An actuator's stepper motor hangs on a belt plate and slides on it to tension the belt. This piece carries the motor and closes its housing. The datum is the motor's axis at the belt plate's face.

- Motor: NEMA 23, 56.4 mm square; boss 38.1 x 1.6 mm; screws on a 47.14 mm square, put in from the motor's side through a 5 mm flange; 8 mm shaft, 28 mm long.
- The pulley starts 3 mm beyond the datum and needs at least 15 mm of shaft.
- Belt plate: window 36 mm high, 4 mm of travel; slots for M5 screws at ±14 across, ±24 up.
- Motor housing: cavity 81 x 73 mm, its centre 4 mm above the axis, with 7 mm corner bosses; M4 threads at ±38 across, 38 up and 30 down.
- Machine face 37 mm below the axis.
- Belt pull 98 N, 17 mm beyond the datum. A spring scale must be able to pull the unit outward. 400 a year.

The shaft sets the depth. Each millimetre between motor and belt plate is lost to the pulley, so the motor stands in a 58 mm square pocket on a floor of only 8 mm. That leaves 28 - 8 - 3 = 17 mm of shaft in the pulley. Round the pocket the plate is 14 mm thick, which gives the housing's screws room for sunk heads.

It is milled from 6061 aluminium. The motor's boss centres in a 38.2 mm recess. Motor screws and tension screws both find M5 threads in the 8 mm floor, so no nuts are needed inside.

A round spigot of 35.9 mm, 2 mm long, slides in the belt plate's window and keeps the shaft at its height while the unit moves. On the other side a 2 mm pilot with notched corners enters the housing.

The outline is 86 x 78 mm and stays 2 mm above the machine. An M4 hole in the top edge takes the spring scale's hook.

CAD program (OpenSCAD, mm):

```openscad
// Motor plate.

$fn = 96;
eps = 0.01;

function inset(limits, by) =
    [limits[0] + by, limits[1] + by, limits[2] - by, limits[3] - by];

function corners_of(limits) =
    [for (x = [limits[0], limits[2]], y = [limits[1], limits[3]]) [x, y]];

function four(dx, dy) = corners_of([-dx, -dy, dx, dy]);

PITCH = [[3, 0.5], [4, 0.7], [5, 0.8], [6, 1.0]];  // ISO metric coarse
CLEARANCE = [[3, 3.4], [4, 4.5], [5, 5.5], [6, 6.6]];  // ISO 273 medium
// for ISO 4762 heads: diameter, depth
COUNTERBORE_D = [[4, 8], [5, 9.5], [6, 11]];
COUNTERBORE_DEPTH = [[4, 4.4], [5, 5.4], [6, 6.5]];
LEAD_IN = 0.5;  // chamfer on seats and spigots
AXIS_H = 37;
WINDOW_D = 36;
TENSION_SCREWS = four(14, 24);
UNIT = [-43, 2 - AXIS_H, 43, 80 - AXIS_H];
UNIT_R = 3;
UNIT_WALL = 2.5;
UNIT_BOSS = 7;
UNIT_EDGE = 5;
UNIT_M = 4;
UNIT_SCREWS = corners_of(inset(UNIT, UNIT_EDGE));
PILOT_H = 2;
UNIT_PILOT = inset(UNIT, UNIT_WALL + 0.35);  // enters the motor housing
PILOT_R_NOTCH = 4.85;
PILOT_R_TIP = 1;
MOTOR_PLATE_T = 14;
MOTOR_FLOOR = 8;
MOTOR_POCKET = [-29, -29, 29, 29];
MOTOR_POCKET_R = 5;
MOTOR_PASS = 24;
// tapped hole for the spring scale that tensions the belt
HOOK_X = -8;
HOOK_M = 4;
HOOK_THREAD = 7;
MOTOR_BOSS_D = 38.1;
MOTOR_BOSS = 1.6;
MOTOR_SCREWS = four(47.14 / 2, 47.14 / 2);
MOTOR_M = 5;

module box(limits, r = 0) {
    offset(r) offset(delta = -r)
        translate([limits[0], limits[1]])
            square([limits[2] - limits[0], limits[3] - limits[1]]);
}

// A rectangle with a square of side cut taken out of each corner.
module notched(limits, cut, r_notch, r_tip) {
    x0 = limits[0];
    y0 = limits[1];
    x1 = limits[2];
    y1 = limits[3];
    offset(r_tip) offset(delta = -r_tip)
        offset(-r_notch) offset(delta = r_notch)
            union() {
                box([x0 + cut, y0, x1 - cut, y1]);
                box([x0, y0 + cut, x1, y1 - cut]);
            }
}

// A hole down from z = 0, open at the top.
module hole(d, depth, lead_in = 0) {
    translate([0, 0, -depth])
        cylinder(d = d, h = depth + eps);
    if (lead_in > 0)
        translate([0, 0, -lead_in])
            cylinder(r1 = d / 2, r2 = d / 2 + lead_in + eps, h = lead_in + eps);
}

// A blind thread, with its core hole so many pitches deeper.
module tapped_hole(m, depth, spare = 3) {
    pitch = lookup(m, PITCH);
    hole(m, depth);
    hole(m - pitch, depth + spare * pitch);
}

module counterbored_hole(m, through) {
    hole(lookup(m, CLEARANCE), through + eps);
    hole(lookup(m, COUNTERBORE_D), lookup(m, COUNTERBORE_DEPTH));
}

// A round boss under z = 0 with a lead-in.
module spigot(d, length) {
    rotate_extrude()
        polygon([[0, eps], [0, -length], [d / 2 - LEAD_IN, -length],
                 [d / 2, LEAD_IN - length], [d / 2, eps]]);
}

difference() {
    union() {
        spigot(WINDOW_D - 0.1, PILOT_H);  // slides in the belt plate's window
        linear_extrude(MOTOR_PLATE_T)
            box(UNIT, UNIT_R);
        translate([0, 0, MOTOR_PLATE_T - eps])
            linear_extrude(PILOT_H + eps)
                notched(UNIT_PILOT, UNIT_BOSS, PILOT_R_NOTCH, PILOT_R_TIP);
    }

    translate([0, 0, MOTOR_FLOOR]) {
        linear_extrude(MOTOR_PLATE_T)
            box(MOTOR_POCKET, MOTOR_POCKET_R);
        hole(MOTOR_BOSS_D + 0.1, MOTOR_BOSS + 0.4, 0.3);
        hole(MOTOR_PASS, MOTOR_FLOOR + PILOT_H + eps);
        for (p = concat(MOTOR_SCREWS, TENSION_SCREWS))
            translate(p)
                hole(MOTOR_M, MOTOR_FLOOR + eps);
    }

    for (p = UNIT_SCREWS)
        translate(p)
            rotate([180, 0, 0])
                counterbored_hole(UNIT_M, MOTOR_PLATE_T);

    translate([HOOK_X, UNIT[3], MOTOR_PLATE_T / 2])
        rotate([-90, 0, 0])
            tapped_hole(HOOK_M, HOOK_THREAD);
}
```
